This part closes the fan housing of a robot vacuum cleaner and leads air to it from the dust bin. Datum: the fan's axis; y rearward, z from the floor (mm).

- The fan housing is a spiral with its rim at z 44. Inside, four arcs of radius 33.3, 35.9, 38.5 and 41.1, centred 1.3 mm off the axis in x and y, open anticlockwise into an outlet that runs rearward between x 27 and 42.4, to y 34. It has bosses for 2.2 mm screws at (−30.6, 25.7), (−29.7, −29.7) and (31.4, −31.4).
- The impeller's neck turns in the opening at 16,000 rpm: 23.8 inside, 26.2 outside, top at z 45. Little air may leak back past it.
- The bin's outlet, 43.6 x 16.6, is centred at y −46.4, z 51.7. Its face leans back by 6 degrees. The bin slides in from above, against a 3 mm foam gasket carried by this part and squeezed to 2.2.
- Pieces wider than 4 mm must not reach the impeller.
- A deck lies at z 66.8. The lid's stop hangs from it down to z 56.8 at y 21 to 22, with a rib at x 0 that slopes down to it from z 65 at y 3. The gasket's seat stands in an opening in the wall of the bin's well, 52.7 wide at its top, which lies at z 63.7.
- Suction is 2,000 Pa; the air is filtered.
- Yearly need: 100,000.

Lid, duct and gasket seat are one ABS moulding, so no joint between them can leak. Walls are 1.5 mm, with two exceptions: the seat is a wedge, 1.2 mm thick at its top and 3.1 at its foot, and the duct's floor grows from 1.4 mm at the mouth to 2.8 at the eye. So thick a floor cools slowly and may sink; it should be hollowed from below to 1.5 mm, ahead of the groove, before the mould is made. The hollow must stay inside the lip, or air escapes over the spiral's rim, and must leave a wall of 1.5 mm round the groove, or air leaks back past the neck. The seat's foot may sink too, but by far less than the 0.8 mm that the foam gives. The duct starts at 40 x 13 mm, just inside the edge of the bin's outlet, and narrows to a round end over the fan's eye.

The gasket's seat leans by the same 6 degrees as the bin. The foam gives 0.8 mm, so the bin touches it only over the last 0.8 / sin 6° = 7.7 mm of its way down, and hardly drags on it.

Round the eye runs a groove that takes the impeller's neck with 0.4 mm of play on either side. Air that leaks back has to turn through it. Four bars, 4.6 mm apart and about 1.1 mm thick, cross the opening and leave gaps under 3.5 mm.

A lip 0.9 mm deep centres the cover in the spiral, within 0.1 mm sideways and forward. It ends at y 10, so rearward only the screws hold the cover, and their 2.7 mm holes let it stray by 0.25 mm. That would leave the neck 0.15 mm of its 0.4, so the cover must be pressed forward against its lip while the screws are driven. The duct faces forward, so one slide forms it and meets the core over the bars.

The part in build123d (millimetres):

```python
"""Fan cover."""

import math
from build123d import *

THIN = 1.5
DRAFT = 0.6
THIN_COVE = THIN / 2
RIB_COVE = 0.5
BIG, SMALL = 2.9, 2.2  # tapping screws
CLEAR = {BIG: 3.4, SMALL: 2.7}
TOP = 76
MOUTH = (40, 13)
MOUTH_Y = 53.8
MOUTH_Z = 51.7
MOUTH_RIM = 4.5
MOUTH_LEAN = 6
FAN_Y = 98  # like MOUTH_Y, from the robot's middle; the cover itself is drawn about the fan's axis
FAN_EYE = 24
SCROLL_Z = (32, 44)
SCROLL_R, SCROLL_GROWTH, EXHAUST = 33.3, 2.6, (27, 34)
GUARD_BARS, GUARD_PITCH, NECK_GAP = 4, 4.6, 0.4  # bars across the fan's eye; the shroud's neck runs in a groove round it
FAN_SCREWS = [(-30.6, 25.7), (-29.7, -29.7), (31.4, -31.4)]


def sin(angle):
    return math.sin(math.radians(angle))


def cos(angle):
    return math.cos(math.radians(angle))


def lean(height, draft=DRAFT):
    return abs(height) * math.tan(math.radians(draft))


def outline(*corners):
    """A face through corners (x, y), or (x, y, r) where the corner is rounded."""
    if sum(a[0] * b[1] - a[1] * b[0] for a, b in zip(corners, corners[1:] + corners[:1])) < 0:
        corners = corners[::-1]
    points, bends, edges = [Vector(c[0], c[1]) for c in corners], [], []
    for k, (corner, point) in enumerate(zip(corners, points)):
        back, on = (points[k - 1] - point).normalized(), (points[(k + 1) % len(points)] - point).normalized()
        r, half = corner[2] if len(corner) > 2 else 0, math.acos(back.dot(on)) / 2
        bends.append((point + back * r / math.tan(half), point + (back + on).normalized() * (r / math.sin(half) - r), point + on * r / math.tan(half)) if r else (point,))
    for bend, following in zip(bends, bends[1:] + bends[:1]):
        if len(bend) == 3:
            edges.append(Edge.make_three_point_arc(*bend))
        if (following[0] - bend[-1]).length > 1e-6:
            edges.append(Edge.make_line(bend[-1], following[0]))
    return Face(Wire(edges))


def span(x0, x1, y0, y1, r=0):
    return outline((x0, y0, r), (x1, y0, r), (x1, y1, r), (x0, y1, r))


def pad(size, r=0, at=(0, 0), grow=0):
    """A rectangle with round corners, grown all round."""
    return span(at[0] - size[0] / 2 - grow, at[0] + size[0] / 2 + grow, at[1] - size[1] / 2 - grow, at[1] + size[1] / 2 + grow, r and r + grow)


def belt(*circles):
    """The face inside a belt round circles (x, y, r), given anticlockwise."""
    ways, edges = [], []
    for a, b in zip(circles, circles[1:] + circles[:1]):
        ways.append(math.degrees(math.atan2(b[1] - a[1], b[0] - a[0]) - math.acos((a[2] - b[2]) / math.dist(a[:2], b[:2]))))
    for k, circle in enumerate(circles):
        sweep = (ways[k] - ways[k - 1]) % 360
        arc = [(circle[0] + circle[2] * cos(way), circle[1] + circle[2] * sin(way)) for way in (ways[k - 1], ways[k - 1] + sweep / 2, ways[k])]
        x, y, r = circles[(k + 1) % len(circles)]
        edges += [Edge.make_three_point_arc(*arc), Edge.make_line(arc[2], (x + r * cos(ways[k]), y + r * sin(ways[k])))]
    return Face(Wire(edges))


def slab(face, z0, z1):
    return Solid.extrude(face.moved(Pos(0, 0, z0)), (0, 0, z1 - z0))


def tower(face, root, tip, draft=DRAFT):
    """A drafted extrusion: the face lies at the height root, and narrows toward tip."""
    body = Solid.extrude_taper(face, (0, 0, abs(tip - root)), draft)
    return (body if tip > root else body.mirror(Plane.XY)).moved(Pos(0, 0, root))


def rod(at, d, z0, z1):
    return Solid.make_cylinder(d / 2, abs(z1 - z0), Plane((at[0], at[1], min(z0, z1))))


def cone(at, d0, d1, z0, z1):
    return Solid.make_cone(d0 / 2, d1 / 2, abs(z1 - z0), Plane((at[0], at[1], z0), z_dir=(0, 0, z1 - z0)))


def core_pin(at, d, mouth, floor, draft=DRAFT):
    """A drafted hole, d across at its mouth."""
    return cone(at, d, d - 2 * lean(floor - mouth, draft), mouth, floor)


def rib(a, b, thick, root, tip):
    """A drafted rib from a to b, so thick at its tip."""
    place = Location(((a[0] + b[0]) / 2, (a[1] + b[1]) / 2, 0), math.degrees(math.atan2(b[1] - a[1], b[0] - a[0])))
    return tower(pad((math.dist(a[:2], b[:2]), thick), grow=lean(tip - root)), root, tip).moved(place)


def turned(*profile, bearings=None):
    """A profile of (r, z) corners revolved about z: all round, or between two bearings."""
    start, end = bearings or (180, 540)
    return Solid.revolve(outline(*profile).moved(Rot(90, 0, 0)), end - start, Axis.Z).moved(Rot(0, 0, start - 90))


def along_x(face, x0, x1):
    """A face of (y, z) extruded along x."""
    return Solid.extrude(face.moved(Plane.YZ.offset(x0).location), (x1 - x0, 0, 0))


def less(shape, *tools):
    return Compound([solid for part in [shape.cut(*tools)] for solid in part.solids()])


def within(shape, bound):
    return Compound(shape.intersect(bound).solids())


def cut(*shapes):
    add(list(shapes), mode=Mode.SUBTRACT)


FAN = Pos(0, FAN_Y)
MOUTH_PLACE = Pos(0, MOUTH_Y, MOUTH_Z) * Rot(90 - MOUTH_LEAN, 0, 0)  # the gasket's seat leans back, so the bin meets it only on its last 7.7 mm


def scroll_plan(grow, open_end=0):
    """A volute of four arcs that opens anticlockwise, and its outlet to the rear."""
    g, r, (x, y) = SCROLL_GROWTH / 2, SCROLL_R + grow, EXHAUST
    centres = ((-g, g), (-g, -g), (g, -g), (g, g))
    start = math.degrees(math.acos((x - grow + g) / r))
    arcs = [[(cx + (r + 2 * g * k) * cos(a), cy + (r + 2 * g * k) * sin(a)) for a in (max(90 * k, start), 90 * k + 70, 90 * k + 90)] for k, (cx, cy) in enumerate(centres)]
    outlet = [arcs[3][2], (arcs[3][2][0], y + open_end), (x - grow, y + open_end), arcs[0][0]]
    return Face(Wire([*(Edge.make_three_point_arc(*arc) for arc in arcs), *(Edge.make_line(a, b) for a, b in zip(outlet, outlet[1:]))]))


NECK_Z, NECK_R = SCROLL_Z[1] + 1, (FAN_EYE / 2 - 0.1, FAN_EYE / 2 + 1.1)  # the top of the shroud's neck


def duct(grow):
    """From the bin's outlet to the fan's eye."""
    y, low, high = MOUTH_Y - FAN_Y, MOUTH_Z - MOUTH[1] / 2, MOUTH_Z + MOUTH[1] / 2
    r, wide = FAN_EYE / 2 + 3 + grow, MOUTH[0] / 2 + grow
    floor = NECK_Z + 1.8 - 2 * grow
    plan = outline((-wide, y - 2), (wide, y - 2), (r - 1.5, r, r - 3), (1.5 - r, r, r - 3))
    side = outline((y - 3, low - grow), (-r, floor), (r + 2, floor + 0.4), (r + 2, high - 2 + grow), (y - 3, high + grow))
    body = within(tower(plan, SCROLL_Z[1], TOP, 1), along_x(side, -40, 40)).solid()
    return body.fillet(THIN_COVE + grow, [edge for edge in body.edges() if edge.bounding_box().size.Z < 3 and edge.center().Y > y and (edge.center().Z > MOUTH_Z or not grow)])


rim, y = SCROLL_Z[1], MOUTH_Y - FAN_Y
wide, low, high = MOUTH[0] / 2 + MOUTH_RIM, MOUTH_Z - MOUTH[1] / 2 - MOUTH_RIM, MOUTH_Z + MOUTH[1] / 2 + MOUTH_RIM
with BuildPart() as cover:
    add([slab(face, rim, rim + THIN) for face in (scroll_plan(THIN), span(-wide, wide, y - 2, y + 15), *(belt((x, y, 2.8), (x * 0.9, y * 0.9, 3.5)) for x, y in FAN_SCREWS))])
    add(duct(THIN))
    fillet(cover.edges(Select.NEW).filter_by_position(Axis.Z, rim + THIN - 0.01, rim + THIN + 0.01).filter_by_position(Axis.Y, y, FAN_EYE), THIN_COVE)
    add([tower(span(-wide, wide, y - 2, y + back), rim, tip) for back, tip in ((0.9, low), (2.5, high))])  # the gasket's seat
    fillet(cover.edges(Select.NEW).filter_by_position(Axis.Y, y + 2.2, y + 2.6).filter_by_position(Axis.Z, rim + THIN - 0.01, high - 1), RIB_COVE)
    add(less(slab(scroll_plan(-0.1), rim - 0.9, rim), slab(scroll_plan(-1.3), 0, TOP), slab(span(-60, 60, 10, 60), 0, TOP)))  # centres it in the scroll
    cut(slab(pad((80, 80)), 0, 8).moved(FAN.inverse() * MOUTH_PLACE))
    inner, outer = NECK_R[0] - NECK_GAP, NECK_R[1] + NECK_GAP
    bars = [rib((x, -FAN_EYE), (x, FAN_EYE), 1.1, rim + 5, rim - 2) for k in range(GUARD_BARS) for x in [(k - (GUARD_BARS - 1) / 2) * GUARD_PITCH]]
    cut(duct(0), less(core_pin((0, 0), 2 * inner - 2.3, rim - 1, rim + 4, 1), *bars), turned((inner, rim - 1), (outer, rim - 1), (outer, NECK_Z + 0.6), (inner, NECK_Z + 0.6)))
    cut(*(rod(at, CLEAR[SMALL], rim - 1, rim + 3) for at in FAN_SCREWS))

result = cover.part
```
